All the cables of a delta robot end in this box, 80 a year, on the edge of its 17 mm top plate. From the kink in that edge, at the plate's underside, with x outward, y along the edge and z up, the plate has M4 threads at y 12, 36 and 60, z 8.5, and a cover below it, flush with the edge and removed downward, lets the cables through from y -15 to 47 and down to z -27. The box holds a power socket (41.3 mm flange, 33 mm cut-out, M3 screws 31.75 apart) and an encoder socket (28, 23 and 22.6 mm), both facing +y and 20 mm deep behind the flange, an earth screw, and M5 fittings that pass vacuum from the +y side to the hose behind. With the cover off, a hand must reach the motor's plug at y 0, z -57; moving rods leave room to x 58 and z -88.

Two sockets above each other take 41.3 + 28 = 69 mm, so the box is 87 mm high, and it stands 54 mm out. It is milled from a 6061-T6 block: bare aluminium earths the socket shells, so their face and the earth spot are masked when the rest is anodised.

The side toward the cover is open, and the cables enter there without glands. A tongue 7 mm thick bears on the plate's edge and takes the three M4 screws. The rest of the box keeps 2 mm off the edge, so that the cover can slide down past it.

Below z -30 the box begins only at y 15, which leaves the motor's plug free for a hand.

Most walls are 3 mm. The socket wall is 10 mm, for M3 threads 8 mm deep. The bottom wall is also 10 mm and holds the air passage, a 4.2 mm bore with an M5 thread at each end, so no hose has to pass among the cables.

The model, in build123d:

```python
"""Connector box. The origin is the kink in the plate's edge, at the plate's underside. The tongue bears on that edge and keeps the box off the cover."""

from build123d import *

UP = (Align.CENTER, Align.CENTER, Align.MIN)
SIDES = (-1, 1)
PLATE_T = 17
SOCKET_TAP = 8
CAP = {3: (5.5, 2.5, 0.5, 3.4, 6.5), 4: (7, 3, 0.7, 4.5, 8), 5: (8.5, 4, 0.8, 5.5, 10), 6: (10, 5, 1, 6.6, 11), 8: (13, 6, 1.25, 9, 15)}
CLEAR = {d: row[3] for d, row in CAP.items()}
BOX_GAP, BOX_W, BOX_FROM, BOX_TO, BOX_TOP, BOX_BOTTOM, BOX_STEP = 2, 54, -20, 68, 3, -84, (15, -30)
BOX_WALL, BOX_END_T, BOX_FLOOR, BOX_R = 3, 10, 7, 8.5
TONGUE_T = 7
TONGUE_Z = (1, 15)
SOCKET_BACK = 20
BOX_SCREWS = (12, 36, 60)  # M4 in the plate's edge
AIR_PORT, AIR_BORE, AIR_TAP = (10, BOX_BOTTOM + BOX_END_T / 2), 4.2, 7  # a passage through the bottom wall, M5 at both ends
BOX_EARTH = (30, -44, 70)
POWER_SOCKET = ((28, -18), 41.3, 31.75, 33, 31.8, 34.9, (1, 6, 12))  # MIL-DTL-5015, shell 22, insert 22-14
ENCODER_SOCKET = ((32, -61), 28, 22.6, 23, 19.8, 23, (1, 6, 12))  # M23


def corners_near(sketch, points):
    return [sketch.vertices().sort_by_distance((*p, 0))[0] for p in points]


def socket_holes(socket):
    return [(i * socket[2] / 2, j * socket[2] / 2) for i in SIDES for j in SIDES]


def box_outline(top=BOX_TOP):
    """The box from its open side, in y and z."""
    with BuildSketch() as outline:
        Polygon((BOX_FROM, top), (BOX_FROM, BOX_STEP[1]), BOX_STEP, (BOX_STEP[0], BOX_BOTTOM), (BOX_TO, BOX_BOTTOM), (BOX_TO, top), align=None)
        fillet(corners_near(outline, [BOX_STEP, (BOX_FROM, BOX_STEP[1])]), BOX_R)
    return Plane.YZ * outline.sketch


def box_pocket():
    front, step, back, top, shelf, bottom = BOX_FROM + BOX_WALL, BOX_STEP[0] + BOX_WALL, BOX_TO - BOX_END_T, BOX_TOP - BOX_WALL, BOX_STEP[1] + BOX_WALL, BOX_BOTTOM + BOX_END_T
    with BuildSketch() as pocket:
        Polygon((front, top), (front, shelf), (step, shelf), (step, bottom), (back, bottom), (back, top), align=None)
        fillet(pocket.vertices(), BOX_R)
    return Plane.YZ * pocket.sketch


with BuildPart() as box:
    extrude(Pos(BOX_GAP, 0) * box_outline(), BOX_W - BOX_GAP, dir=(1, 0, 0))
    with Locations((0, BOX_FROM, TONGUE_Z[0])):
        Box(TONGUE_T, BOX_TO - BOX_FROM, TONGUE_Z[1] - TONGUE_Z[0], align=Align.MIN)
    extrude(box_pocket(), BOX_W - BOX_FLOOR, dir=(1, 0, 0), mode=Mode.SUBTRACT)
    with Locations(Plane.XZ.offset(-BOX_TO)):
        for socket in (POWER_SOCKET, ENCODER_SOCKET):
            with Locations(socket[0]):
                Cylinder(socket[3] / 2, SOCKET_BACK + 0.5, align=UP, mode=Mode.SUBTRACT)
                with Locations(socket_holes(socket)):
                    Cylinder(1.5, SOCKET_TAP, align=UP, mode=Mode.SUBTRACT)
        with Locations(AIR_PORT):
            Cylinder(AIR_BORE / 2, BOX_TO - BOX_STEP[0], align=UP, mode=Mode.SUBTRACT)
        with Locations([(*AIR_PORT, depth) for depth in (0, BOX_TO - BOX_STEP[0] - AIR_TAP)]):
            Cylinder(2.5, AIR_TAP, align=UP, mode=Mode.SUBTRACT)
    with Locations(Plane.YZ.offset(TONGUE_T)):
        with Locations([(y, PLATE_T / 2) for y in BOX_SCREWS]):
            Hole(CLEAR[4] / 2, TONGUE_T)
    with Locations(Plane.YZ.offset(BOX_W)):
        with Locations(BOX_EARTH[:2]):
            Hole(2, BOX_FLOOR)

result = box.part
```
